This is the main body of a robot's forearm, 300 a year, for a dusty cutting cell. Measured ahead from the steel plate that turns it about its long axis, it bolts to six M8 threads on a 116 mm circle round a 68 mm spigot, 2.5 mm high; along a plane 70 mm to one side it carries a bolted, dowelled beam from 227 to 573 mm, which holds the wrist; and two motors, 40 mm square and 100 mm long, enter across that plane at 281 and 334 mm. Beyond 470 mm the wrist swings, and only the space more than 45 mm to that side is free. Four leads arrive through the middle of the plate and need room for loose turns, a hose hoop stands 50 mm up at 339 mm, centred 19 mm to the same side, on two M5 screws 88 mm apart, and a crash bends the rear joint with up to 1,500 N m.

Low weight, a closed shape and room inside call for a hollow casting. I take A356 in temper T6, sand-cast round a core, since 300 a year would not repay a die.

Behind, the body is a near-round tube with a 5 mm wall, where the leads make their loose turns. Just ahead of the flange it is about 93 × 90 mm, and 1,500 N m gives some 50 MPa there.

The flange is 15 mm thick. A 56 mm scallop round each M8 head lets screw and key in from the side, and ribs between the screws carry the load past the scallops.

The body then widens into a motor bay. Its side wall is 12 mm thick, to hold threads, and has a 126 × 46 mm window for both motors. Ahead of the bay only a thick plate remains beside the wrist; the beam, bolted to its milled face, stiffens it. Two pressed 6 mm dowels locate the beam.

The part in build123d (millimetres):

```python
"""Forearm root. X points ahead along the long axis, Z up, and the beam's side is -Y. The steel plate's front face, from which the brief measures, lies at x = 239."""

import math
from bisect import bisect
from functools import cache
from itertools import accumulate
from typing import NamedTuple
from build123d import *

X, Y, Z = Vector(1, 0, 0), Vector(0, 1, 0), Vector(0, 0, 1)
CLEARANCE = {3: 3.4, 4: 4.5, 5: 5.5, 6: 6.6, 8: 9, 10: 11, 16: 18}  # ISO 273, medium
PITCH = {3: 0.5, 4: 0.7, 5: 0.8, 6: 1, 8: 1.25, 10: 1.5, 16: 2, 30: 1, 34: 1}
TAP_DRILL = {3: 2.5, 4: 3.3, 5: 4.2, 6: 5, 8: 6.8, 10: 8.5}
STOCK, DRAFT, LEAD_IN, PRESS = 3, 1.5, 0.5, 0.02
DRILL_CONE = math.radians(70)  # half the point of a drill
ZERO_PIN = 5
CLIP_T = 2
CLIP_REACH = 10


def polar(r, angle):
    return r * math.cos(math.radians(angle)), r * math.sin(math.radians(angle))


def ring(d, count, start=0):
    return [polar(d / 2, start + 360 * k / count) for k in range(count)]


def grid(xs, ys):
    return [(x, y) for x in xs for y in ys]


def face(origin, normal):
    """A plane that looks along normal. Its own x is X, or Y where it looks along X."""
    return Plane(origin, x_dir=Y if abs(normal.X) > 0.9 else X, z_dir=normal)


class Holes(NamedTuple):
    """A hole pattern that enters plane, which looks out of the metal. sink: a counterbore's diameter and height above plane.
    pointed: the drill's cone is a seat."""
    plane: Plane
    points: list
    d: float
    depth: float
    tapped: bool = False
    through: bool = True
    sink: tuple = ()
    screw: int = 0
    reamed: bool = False
    countersink: float = 0
    pointed: bool = False

    def taps(self, depth, gap=0, through=False):
        """The threads that these screws go into."""
        return Holes(self.plane.offset(-self.depth - gap), self.points, self.screw, depth, True, through, screw=self.screw)

    def within(self, place):
        """The same pattern in the frame of a piece that stands at place."""
        return self._replace(plane=Plane(Location(place).inverse() * self.plane.location))

    @property
    def seats(self):
        return [self.plane.location * Pos(*p) for p in self.points]

    @property
    def drilled(self):
        return self.depth + (3 * PITCH[self.d] if self.tapped and not self.through else 0)


def bolts(plane, points, m, grip, sink=()):
    return Holes(plane, points, CLEARANCE[m], grip, sink=sink, screw=m)


def taps(plane, points, m, depth, through=False, sink=()):
    return Holes(plane, points, m, depth, True, through, sink, m)


def pin_holes(plane, points, d, depth, through=False):
    return Holes(plane, points, d, depth, through=through, reamed=True)


class Bore(NamedTuple):
    """A round seat whose mouth lies in plane; cored: the hole that is there before."""
    plane: Plane
    d: float
    depth: float
    cored: float = 0
    lead: float = LEAD_IN


class Flat(NamedTuple):
    """A machined face, w by h about the origin of plane."""
    plane: Plane
    w: float
    h: float
    stock: float = 2 * STOCK
    radius: float = 0


class Clip(NamedTuple):
    """A P-clip on a post that stands on plane; its loop lies toward +x."""
    plane: Plane
    post: float
    d: float
    stock: float = 0

    @property
    def taps(self):
        return taps(self.plane, [(0, 0)], 6, 10, sink=(12, self.stock) if self.stock else ())

    @property
    def bolt(self):
        return bolts(self.plane.offset(self.post + CLIP_T), [(0, 0)], 6, CLIP_T)

    def from_behind(self, wall, sink=()):
        """The screw through the wall on which a post with two threads stands."""
        return bolts(self.plane.reverse().offset(wall), [(0, 0)], 6, wall, sink)

    @property
    def loop(self):
        """The middle of the loop; the cable runs along its y."""
        return self.plane.location * Pos(self.d / 2 + CLIP_REACH, 0, self.post + CLIP_T + self.d / 2)


SIDE_VIEW = Plane.XZ  # x forward, y up, looking out to -Y
FOREARM = 860
J4_X, J4_PLATE = 228, (140, 11)
BELT_PITCH = 5
SMALL_TEETH = 16
J5_TEETH = 28
J5_BELT = 685
J6_BELT = 760


def pitch_r(teeth):
    return teeth * BELT_PITCH / 2 / math.pi


def centres(belt, a, b):
    free = belt - math.pi * (pitch_r(a) + pitch_r(b))
    return (free + math.sqrt(free ** 2 - 8 * (pitch_r(a) - pitch_r(b)) ** 2)) / 4


WRIST_BUNDLE, WRIST_POST = 13, 25
ROOT_X, ROOT_SEAT_X, BEAM_Y, FORE_WALL = J4_X + J4_PLATE[1], 254, -70, 5
DOME = [(70, ROOT_X + 9), (66, 260), (55, 282), (42, 304)]  # radius, X
ROOT_ROWS = [(262, -47, 47, -47, 47, 2.2), (320, -51, 42, -45, 45, 2.6), (390, -62, 36, -43, 43, 3), (450, -86, 38, -45, 45, 3), (510, -150, 42, -49, 49, 2.6),
             (590, -170, 42, -49, 49, 2.6), (640, -150, 6, -49, 49, 3), (700, -112, -48, -49, 49, 4), (770, -106, -53, -49, 49, 5), (812, -104, -53, -45, 45, 5)]
ROOT_RIB = [(256, 62), (300, 56), (345, 52), (400, 56), (400, 30), (256, 30)]  # X, radius
SLANT_RIB, SLANT_RIB_Y = [(0, 256), (62, 256), (58, 296), (52, 340), (40, 372), (0, 372)], 28  # four more between the screws: radius, X
STEP_Y = -108
J5_MOTOR_AT = Plane((FOREARM - centres(J5_BELT, SMALL_TEETH, J5_TEETH), BEAM_Y, 0), x_dir=Z, z_dir=Y)
J6_MOTOR_AT = Plane((FOREARM - centres(J6_BELT, SMALL_TEETH, SMALL_TEETH), BEAM_Y, 0), x_dir=-Z, z_dir=Y)
WRIST_PLATE = (46, 72, 5)
ROOT_BOLTS = bolts(face((ROOT_SEAT_X, 0, 0), X), ring(116, 6, 30), 8, ROOT_SEAT_X - ROOT_X)
SCALLOP = (78, 56, 40)  # round each screw head: radius of its middle, diameter, length; a disc cutter's arc
ROOT_FACE = Flat(face((ROOT_X, 0, 0), -X), 160, 160)
ROOT_PILOT = Bore(ROOT_FACE.plane, 68, 3, 40)
ROOT_SIDE = Flat(face((615, BEAM_Y, 0), -Y), 420, 110, STOCK + 3)
ROOT_CLIP = Clip(Plane((422, 26, -WRIST_BUNDLE / 2 - CLIP_REACH), x_dir=Z, z_dir=-Y), WRIST_POST, WRIST_BUNDLE)  # on a rib inside the far wall
ROOT_CLIP_BOLT = ROOT_CLIP.from_behind(7, (12, 4))
ROOT_WINDOW = (546, 126, 46)  # middle, length, height
BAY_END, BAY_WALL = 660, 12  # the bay of the wrist motors: its front end, and its wall under the side beam
WRIST_PLATE_BOLTS = bolts(face((0, BEAM_Y - WRIST_PLATE[2] - 0.8, 0), -Y), grid([m.origin.X + s for m in (J6_MOTOR_AT, J5_MOTOR_AT) for s in (-12, 12)], (-30, 30)), 4,
                          WRIST_PLATE[2] + 0.8)
BEAM_DOWEL, BEAM_DOWELS = (6, 12), [Vector(474, BEAM_Y, 0), Vector(780, BEAM_Y, 37)]
ROOT_DOWEL_HOLES = pin_holes(face((0, BEAM_Y, 0), -Y), [(p.X, p.Z) for p in BEAM_DOWELS], BEAM_DOWEL[0] - PRESS, 7)
J5_ZERO_R = 56  # wrist and root have a hole there, in line at J5 = 90
ROOT_ZERO_HOLE = pin_holes(face((FOREARM - J5_ZERO_R, BEAM_Y, 0), -Y), [(0, 0)], ZERO_PIN, 21, True)
BEAM_LOW_BOLTS = bolts(face((0, BEAM_Y - 10, 0), -Y), [(x, -38) for x in (754, 774, 794)], 5, 10, (10, 3))
BEAM_MID_BOLTS = bolts(face((0, STEP_Y, 0), -Y), [(708, -34)], 5, BEAM_Y - STEP_Y)
BEAM_REAR_BOLTS = bolts(face((0, BEAM_Y - 8, 0), -Y), grid((476, 620, 672), (-32, 32)), 5, 8, (10, 6))
BEAM_TOP_BOLTS = bolts(face((0, BEAM_Y + 9, 0), Y), [(765, -37), (795, -37)], 5, 9, (10, 10))
CLIP, CLIP_AT = (14, 40, 2), face((735, STEP_Y, 28), -Y)  # the plate on which the encoders' readings at the zero marks are stamped
CLIP_BOLT = bolts(CLIP_AT.offset(CLIP[2]), [(0, 11)], 5, BEAM_Y - STEP_Y + CLIP[2])
HOOP, HOOP_AT = (26, 53, 26, 3, 23), Plane((578, -19, 50), x_dir=Y, z_dir=Z)
HOOP_PAD = Flat(HOOP_AT, 114, 40)
HOOP_BOLTS = bolts(HOOP_AT.offset(HOOP[3]), [(-44, 0), (44, 0)], 5, HOOP[3])


def turned(profile, plane=Plane.XY, mode=Mode.ADD):
    """Revolves (radius, z) points about the normal of plane."""
    section = Plane(plane.origin, x_dir=plane.x_dir, z_dir=-plane.y_dir)
    return revolve(Face(Wire.make_polygon([section.from_local_coords(p) for p in profile])), Axis(plane.origin, plane.z_dir), mode=mode)


def sleeve(bore, outside, z0, z1, plane=Plane.XY, mode=Mode.ADD):
    return turned([(bore / 2, z0), (outside / 2, z0), (outside / 2, z1), (bore / 2, z1)], plane, mode)


def drill(h, over=1):
    """Cuts a hole pattern; threads are plain, at their major diameter."""
    r, end = h.d / 2, h.depth + (0.5 if h.through else 0)
    top = [(0, h.sink[1] + over), (h.sink[0] / 2, h.sink[1] + over), (h.sink[0] / 2, 0), (r, 0)] if h.sink else [(0, over), (r, over)]
    if h.countersink:
        top = [(0, over), (h.countersink / 2 + over, over), (r, r - h.countersink / 2)]
    pilot = [(TAP_DRILL[h.d] / 2, -end), (TAP_DRILL[h.d] / 2, -h.drilled), (0, -h.drilled)] if h.drilled > end else [(0, -end - h.pointed * r / math.tan(DRILL_CONE))]
    tool = turned([*top, (r, -end), *pilot], mode=Mode.PRIVATE)
    add([seat * tool for seat in h.seats], mode=Mode.SUBTRACT)


def bore(b):
    r = b.d / 2
    mouth = [(0, 0.5), (r + b.lead + 0.5, 0.5), (r, -b.lead)] if b.lead else [(0, 0), (r, 0)]
    turned([*mouth, (r, -b.depth), (0, -b.depth)], b.plane, Mode.SUBTRACT)


def mill(f):
    extrude(oblong(f.w, f.h, f.radius, f.plane), f.stock, dir=f.plane.z_dir, mode=Mode.SUBTRACT)


def blend(shape, radius):
    """Adds a shape to a casting, with a fillet where the two meet."""
    add(shape)
    fillet(edges(Select.NEW), radius)


def outline(points, radius=0, plane=Plane.XY):
    """A polygon with round corners."""
    shape = Face(Wire.make_polygon(points))
    shape = shape if shape.normal_at().Z > 0 else Face(Wire.make_polygon(points[::-1]))
    return (shape.fillet_2d(radius, shape.vertices()) if radius else shape).moved(plane.location)


def oblong(w, h, radius=0, plane=Plane.XY, at=(0, 0)):
    return outline([(at[0] + i * w / 2, at[1] + j * h / 2) for i, j in ((-1, -1), (1, -1), (1, 1), (-1, 1))], radius, plane)


def drawn(shape, up, down=0, draft=DRAFT):
    """A face in the parting plane, extruded with draft along its normal and against it."""
    sides = [Solid.extrude_taper(f, f.normal_at() * h, draft) for f, h in ((shape, up), (-shape, down)) if h]
    return sides[0].fuse(sides[1]) if len(sides) > 1 else sides[0]


def between(low, high, along, pull, reach=200):
    """All that lies from low to high along an axis, its two ends drafted from the parting plane."""
    lean, plane = reach * math.tan(math.radians(1.2)), Plane((0, 0, 0), x_dir=along, z_dir=along.cross(pull))
    ends = outline([(low, 0), (low + lean, -reach), (high - lean, -reach), (high, 0), (high - lean, reach), (low + lean, reach)], plane=plane.offset(-1000))
    return Solid.extrude(ends, plane.z_dir * 2000)


def section(x, y0, y1, z0, z1, n):
    """The outline across X at x. n: 2 an ellipse, 6 nearly square. Both halves lean in from z = 0 by the draft."""
    y, half, edges = (y0 + y1) / 2, (y1 - y0) / 2, []
    for high in (z1, z0):
        lean = math.tan(math.radians(2)) * abs(high)
        turns = [k * math.pi / 400 for k in range(401)]
        rise = [abs(math.sin(t)) ** (2 / n) if 0 < k < 400 else 0 for k, t in enumerate(turns)]
        fine = [Vector(x, y + (half - lean * r) * math.copysign(abs(math.cos(t)) ** (2 / n), math.cos(t)), high * r) for t, r in zip(turns, rise)]
        run = [0, *accumulate((b - a).length for a, b in zip(fine, fine[1:]))]
        spots = [(bisect(run, s := run[-1] * k / 16) - 1, s) for k in range(1, 16)]
        points = [fine[0], *(fine[i] + (fine[i + 1] - fine[i]) * ((s - run[i]) / (run[i + 1] - run[i])) for i, s in spots), fine[-1]]
        ways = [Vector(0, -lean, way * high).normalized() * (run[-1] / 16) for way in (1, -1)]
        edges.append(Edge.make_spline(points, ways, parameters=list(range(17)), scale=False))
    return Wire(edges)


def row_at(rows, x):
    """The row at x, on curves that pass through the given rows and never overshoot them."""
    rates = [[(v - u) / (b[0] - a[0]) for u, v in zip(a, b)] for a, b in zip(rows, rows[1:])]
    slopes = [rates[0], *([2 * p * q / (p + q) if p * q > 0 else 0 for p, q in zip(a, b)] for a, b in zip(rates, rates[1:])), rates[-1]]
    k = min(max(bisect([r[0] for r in rows], x) - 1, 0), len(rows) - 2)
    h = rows[k + 1][0] - rows[k][0]
    t = (x - rows[k][0]) / h
    return [(1 + 2 * t) * (1 - t) ** 2 * a + t * (1 - t) ** 2 * h * p + t * t * (3 - 2 * t) * b + t * t * (t - 1) * h * q
            for a, b, p, q in zip(rows[k], rows[k + 1], slopes[k], slopes[k + 1])]


def body(rows, plane=Plane.XY, wall=0, span=None):
    """A smooth solid along the x of plane through rows (x, y0, y1, z0, z1, n); with wall, the room inside it over span."""
    first, last = span or (rows[0][0], rows[-1][0])
    count, sections = max(round((last - first) / 28), 5), []
    for k in range(count + 1):
        x = first + (last - first) * k / count
        r, ahead = row_at(rows, x), row_at(rows, x + 1)
        sides = [r[i] + wall * math.hypot(1, ahead[i] - r[i]) * (1 if i % 2 else -1) for i in range(1, 5)]
        sections.append(section(x, *sides, r[5]).moved(plane.location))
    return Solid.make_loft(sections)


@cache
def forearm_root_outside():
    with BuildPart() as root:
        with BuildSketch():
            with BuildLine():
                dome = Spline([(x, r) for r, x in DOME])
                Polyline(dome @ 1, (DOME[-1][1] + 10, 0), (ROOT_X - 10, 0), (ROOT_X - 10, DOME[0][0]), dome @ 0)
            make_face()
        revolve(axis=Axis.X)
        add(between(ROOT_X - STOCK - 1, 900, X, Z), mode=Mode.INTERSECT)
        limb = body(ROOT_ROWS).cut(Solid.make_box(700, 130, 200, Plane((200, BEAM_Y - 130, -100))).cut(between(BEAM_Y - STOCK - 1, 200, Y, Z)))
        blend(limb.cut(Solid.make_box(40, 200, 200, Plane((ROOT_ROWS[-1][0] - 20, -150, -100))).cut(between(0, ROOT_ROWS[-1][0] - 0.5, X, Z))), 20)
        add(drawn(outline([(x, -r) for x, r in ROOT_RIB]), 6, 6, 4))
        crest = turned(SLANT_RIB, face((0, 0, 0), X), Mode.PRIVATE)
        for side in (-1, 1):
            add(drawn(oblong(110, 13, at=(314, side * SLANT_RIB_Y)), 60, 60, 2) & crest)
        blend(drawn(oblong(30, 102, 6, Plane.XY.offset(1), (HOOP_AT.origin.X, HOOP_AT.origin.Y + 1)), HOOP_AT.origin.Z + 1), 5)
    return root.part


@cache
def forearm_root_room():
    with BuildPart() as room:  # cable way and the bay of the wrist motors
        for wall, span in ((FORE_WALL, (268, 606)), (FORE_WALL + 3, (596, BAY_END))):
            add(body(ROOT_ROWS, wall=wall, span=span).cut(Solid.make_box(400, 200, 200, Plane((380, BEAM_Y + BAY_WALL - 200, -100)))))
        turned([(0, 225), (ROOT_PILOT.cored / 2, 225), (ROOT_PILOT.cored / 2, 252), (32, 272), (0, 272)], face((0, 0, 0), X))
        x, length, height = ROOT_WINDOW
        extrude(oblong(length, height, 4, SIDE_VIEW.offset(45), (x, 0)), 40)
        extrude(oblong(40, 16, 4, ROOT_CLIP.plane, (-12, 0)), -12, mode=Mode.SUBTRACT)
    return room.part


HOOP_TAPS = HOOP_BOLTS.taps(8.5)
BEAM_AT_BAY, BEAM_PAST_BAY = (BEAM_REAR_BOLTS._replace(points=[p for p in BEAM_REAR_BOLTS.points if (p[0] > BAY_END) == past]) for past in (False, True))
ROOT_SIDE_TAPS = {"motor plates": WRIST_PLATE_BOLTS.taps(BAY_WALL, through=True), "beam, at the bay": BEAM_AT_BAY.taps(BAY_WALL, through=True),
                  "beam, past the bay": BEAM_PAST_BAY.taps(9), "beam, middle": BEAM_MID_BOLTS.taps(9), "zero plate": CLIP_BOLT.taps(17, through=True),
                  "beam flange": BEAM_LOW_BOLTS.taps(17, through=True)}

with BuildPart() as root:
    add(forearm_root_outside())
    add(forearm_root_room(), mode=Mode.SUBTRACT)
    for flat in (ROOT_FACE, ROOT_SIDE, HOOP_PAD):
        mill(flat)
    bore(ROOT_PILOT)
    middle, d, length = SCALLOP
    for y, z in ring(2 * middle, 6, 30):
        sleeve(0, d, 0, length, face((ROOT_SEAT_X, y, z), X), Mode.SUBTRACT)
    for holes in (ROOT_BOLTS, BEAM_TOP_BOLTS, HOOP_TAPS, *ROOT_SIDE_TAPS.values(), ROOT_DOWEL_HOLES, ROOT_ZERO_HOLE, ROOT_CLIP_BOLT):
        drill(holes)

result = root.part
```
